This part joins a glass syringe to the valve head above it in a laboratory pump. Users screw it in and out by hand. Heights are from the head's flat underside.

- The port is 1/4-28 UNF, threaded 6.6 mm up, with a flat floor 8 mm up.
- A PTFE insert carries the liquid through on a 3.15 mm stalk. Its end is swaged over this part into a nose 5.1 mm across and 1 mm thick, which seals on the floor.
- The insert's 14.8 mm flange lies 2 to 3.5 mm below the underside.
- The barrel's end starts at 3.5 mm below. It is ground to 14.8 mm down to 8 mm below, and is bonded in.
- PTFE settles, so retightening must remain possible.
- Hand torque is 250 N mm. Liquid at 7 bar pushes upwards with 58 N.
- The pump's front face is 13 mm behind the axis. The valve's seat stands 3.5 mm proud of it, down to 3.75 mm below the underside, so there the room ends 9.5 mm behind the axis.
- Valve seepage, including dilute bleach, can drip on it.
- Yearly need: 1,500.

The stud has to be hollow for the insert and still take a hand-tightened 1/4-28 thread. With a 3.2 mm bore, only 0.95 mm of wall is left at the 5.1 mm thread relief. There 250 N mm gives 250 × 2.55 / 56 = 11 MPa of shear, which is light for steel. I choose stainless 316 because bleach may drip on it, and turn it because every face but the knurl is round about one axis.

The stud ends 7 mm up the port, so steel backs the 1 mm PTFE nose against the floor. The cap's top face stays 0.5 mm below the head, which leaves that much travel for retightening. The 1.4 mm relief lets the threading tool run out before the face.

The socket is 15 mm, for a 0.1 mm glue line round the glass, and takes 4 mm of barrel. A 1.5 mm web above it backs the insert's flange. The outside is 16.5 mm, with a straight knurl 5.5 mm long, where 250 N mm needs about 30 N at the fingertips.

CAD program (FreeCAD, mm):

```python
"""Syringe cap, stud up. z = 0 is the socket's open end, 7.5 mm below the head's underside."""

import math
import FreeCAD as App
import Part
from FreeCAD import Vector

UNF = 6.35
COMMON_DEPTH = 8
BARREL_D = 15
CAP_D, CAP_H, CAP_WEB, CAP_KNURL, CAP_GAP = 16.5, 7, 1.5, 5.5, 0.5
CAP_FLUTES = (56, 0.15)  # count, depth
NOSE_D, NOSE_T = 5.1, 1  # the insert's end is swaged warm over the stud, whose steel presses it on the port's floor with 10 MPa
CAP_STUD, CAP_THREAD, CAP_RELIEF, CAP_BORE = CAP_GAP + COMMON_DEPTH - NOSE_T, 5.5, (NOSE_D, 1.4), 3.2  # 1/4-28 UNF


def turned(*profile):
    """Revolves (diameter, z) points about z."""
    points = [Vector(d / 2, 0, z) for d, z in profile]
    face = Part.Face(Part.makePolygon(points + points[:1]))
    return face.revolve(Vector(0, 0, 0), Vector(0, 0, 1), 360)


def knurl(part, d, count, depth, z0, z1):
    """Straight vee grooves round the part."""
    r = d / 2
    points = [Vector(r - depth, 0, z0), Vector(r, -depth, z0), Vector(r + depth, 0, z0), Vector(r, depth, z0)]
    groove = Part.Face(Part.makePolygon(points + points[:1])).extrude(Vector(0, 0, z1 - z0))
    grooves = [groove.rotated(Vector(0, 0, 0), Vector(0, 0, 1), i * 360 / count) for i in range(count)]
    return part.cut(grooves)


def cap_profile():
    (neck, relief), top = CAP_RELIEF, CAP_H + CAP_THREAD
    return [(CAP_D, 0), (CAP_D, CAP_H - 0.3), (CAP_D - 0.6, CAP_H), (neck, CAP_H), (neck, CAP_H + relief), (UNF, CAP_H + relief), (UNF, top - 0.4),
            (neck, top), (neck, CAP_H + CAP_STUD)]


socket, floor = BARREL_D, CAP_H - CAP_WEB
cap = turned(*cap_profile(), (CAP_BORE, CAP_H + CAP_STUD), (CAP_BORE, floor), (socket, floor), (socket, 0))
cap = knurl(cap, CAP_D, *CAP_FLUTES, CAP_H - CAP_KNURL, CAP_H)

result = cap
Part.show(result)
```
